5,000 covers a year are needed to close the rear of a servomotor over its encoder. Fitters take the cover off to change the encoder, and the seal may have stuck by then. z runs rearward from the cover's front face; mm from the shaft axis.

- The flange in front is 156 across its flats, with corners folded in to (52, 52). Its face lies at z = -0.8, with a gasket between.
- The flange's inside wall is 74 from the axis on each flat, but comes in to 70.5 on the upper flat (y up) beyond x = 4.
- M4 threads in the flange, 7.2 deep, at (68, 32) and at each quarter turn.
- The encoder is 58 across and reaches z = 38.3; its plug stands out to 35 from the axis.
- Nothing may pass z = 95.
- IP65; no load but handling.

A deep cup with screw bosses, at this volume, is a die casting. I use A380 with 3.5 mm walls and 1.4° of draft, so the 63 mm long cover tapers from 156 to about 153 mm.

Four noses, about 2.5 mm wide, stand 3.5 mm out of the front face and enter the flange. Their outer sides are 73.7 mm from the axis, 0.3 mm inside its wall, so the cover finds its place before the screws go in.

The screw heads sit deep in cored pockets, on seats at z = 8. An M4 x 16 screw then fills the whole thread: 16 - 8 - 0.8 = 7.2 mm.

Beside each screw a slot 6 mm wide, 2 deep and 11 long takes a screwdriver, to lever the cover off a stuck gasket. Gasket face, slots and screw holes are milled in one set-up.

CAD program (CadQuery, mm):

```python
"""Encoder cover."""

from math import cos, radians, sin, tan
import cadquery as cq

half = 96
cover_length = 63
stock = 0.6
floor_r = 1.5
edge_r = 3
cover_half, fold, fold_angle = 78, 52, 28
shoulder_r, fold_r = 8, 10
cover_screw_xy, cover_boss = (68, 32), 7.5
cover_wall, cover_draft = 3.5, 1.4
cover_seat, cover_pocket = 8, 8.2  # screw pockets in the rear face
pry_y, pry_w, pry_depth, pry_length = 26, 6, 2, 11
nose_y, nose_w, nose_h, nose_x = 6, 4, 3.5, (70.5, 73.7)  # pilots of the cover
clearance = {3: 3.4, 4: 4.5, 5: 5.5}


def polar(r, angle):
    return r * cos(radians(angle)), r * sin(radians(angle))


def slope(angle):
    return tan(radians(angle))


def turned(corners, angle):
    c, s = polar(1, angle)
    return [(x * c - y * s, x * s + y * c, *r) for x, y, *r in corners]


def repeated(corners, count):
    return [corner for k in range(count) for corner in turned(corners, k * 360 / count)]


def rounding(before, corner, after):
    """Start, middle and end of the arc that rounds a corner (x, y, radius)."""
    point, r = cq.Vector(*corner[:2]), corner[2]
    a, b = ((cq.Vector(*other[:2]) - point).normalized() for other in (before, after))
    opening = a.getAngle(b) / 2
    arc = (point + a * (r / tan(opening)), point + (a + b).normalized() * (r / sin(opening) - r), point + b * (r / tan(opening)))
    return [(p.x, p.y) for p in arc]


def outline(corners, z):
    """A closed wire at height z through rounded corners (x, y, radius)."""
    arcs = [rounding(corners[k - 2], corners[k - 1], corners[k]) for k in range(len(corners))]
    wire = cq.Workplane("XY", origin=(0, 0, z)).moveTo(*arcs[-1][2])
    for start, middle, end in arcs:
        wire = wire.lineTo(*start).threePointArc(middle, end)
    return wire.close()


def drafted(corners, start, end, angle, end_r):
    """The outline drawn from z = start up to z = end, narrowing by the draft angle, with a radius round its far end."""
    return outline(corners, start).extrude(end - start, taper=angle).faces(">Z").edges().fillet(end_r)


def flank_y(x, inset):
    """Where the folded-in corner of the cover, moved in by inset, crosses x."""
    return fold - inset / cos(radians(fold_angle)) - (x - fold) * slope(fold_angle)


def folded_quarter(inset):
    side, middle = cover_half - inset, flank_y(0, inset) / (1 + slope(fold_angle))
    return [(side, flank_y(side, inset), shoulder_r - inset), (middle, middle, fold_r + inset), (flank_y(side, inset), side, shoulder_r - inset)]


def folded(inset=0):
    """Outline of the encoder flange and the cover."""
    return repeated(folded_quarter(inset), 4)


def folded_room(wall, boss_r=cover_boss):
    """Their inside: it passes round one screw boss in each quarter."""
    x, y = cover_screw_xy
    around = [(cover_half - wall, y - boss_r, 3.4), (x - boss_r - 1.5, y - boss_r, boss_r - 1), (x - boss_r + 2.5, flank_y(x - boss_r + 2.5, wall), 3.4)]
    return repeated(around + folded_quarter(wall)[1:], 4)


cover_screws = repeated([cover_screw_xy], 4)

floor, (inner, outer) = cover_length - cover_wall, nose_x
nose = (
    cq.Workplane("XZ")
    .polyline([(inner, -nose_h), (outer - 0.7, -nose_h), (outer + 0.3, -nose_h + 1.5), (outer + 0.4, -stock), (outer + 2, -stock),
               (outer + 0.5, floor + 1), (inner - 1.6, floor + 1)])
    .close()
    .extrude(nose_w, both=True)
    .intersect(
        cq.Workplane("YZ")
        .polyline([(-nose_w / 2 + 0.8, -nose_h), (nose_w / 2 - 0.8, -nose_h), (nose_w / 2 + 0.6, floor + 1), (-nose_w / 2 - 0.6, floor + 1)])
        .close()
        .extrude(half)
    )
    .translate((0, nose_y, 0))
)

cover = drafted(folded(), -stock, cover_length, cover_draft, edge_r)
cover = cover.cut(drafted(folded_room(cover_wall), -stock, floor, cover_draft, floor_r))
for k in range(4):
    cover = cover.union(nose.rotate((0, 0, 0), (0, 0, 1), k * 90))

# gasket face, round the four pilots
cover = cover.cut(
    cq.Workplane("XY", origin=(0, 0, -nose_h))
    .rect(2 * half, 2 * half)
    .pushPoints(repeated([(nose_x[1] - 3, nose_y)], 4))
    .rect(6, 6)
    .extrude(nose_h)
)

# pry slots
cover = cover.cut(
    cq.Workplane("XY")
    .pushPoints(repeated([(cover_half - pry_depth + 3, pry_y)], 4))
    .rect(6, pry_w)
    .extrude(pry_length)
    .edges("|Z")
    .fillet(1.5)  # end-mill corners
)

# screw holes and their drafted pockets
pocket_r, hole_r = cover_pocket / 2, clearance[4] / 2
screw_hole = (
    cq.Workplane("XZ")
    .polyline([(0, -stock), (hole_r, -stock), (hole_r, cover_seat), (pocket_r, cover_seat),
               (pocket_r + (cover_length - cover_seat) * slope(cover_draft), cover_length), (0, cover_length)])
    .close()
    .revolve(360, (0, 0, 0), (0, 1, 0))
)
for x, y in cover_screws:
    cover = cover.cut(screw_hole.translate((x, y, 0)))

result = cover
```
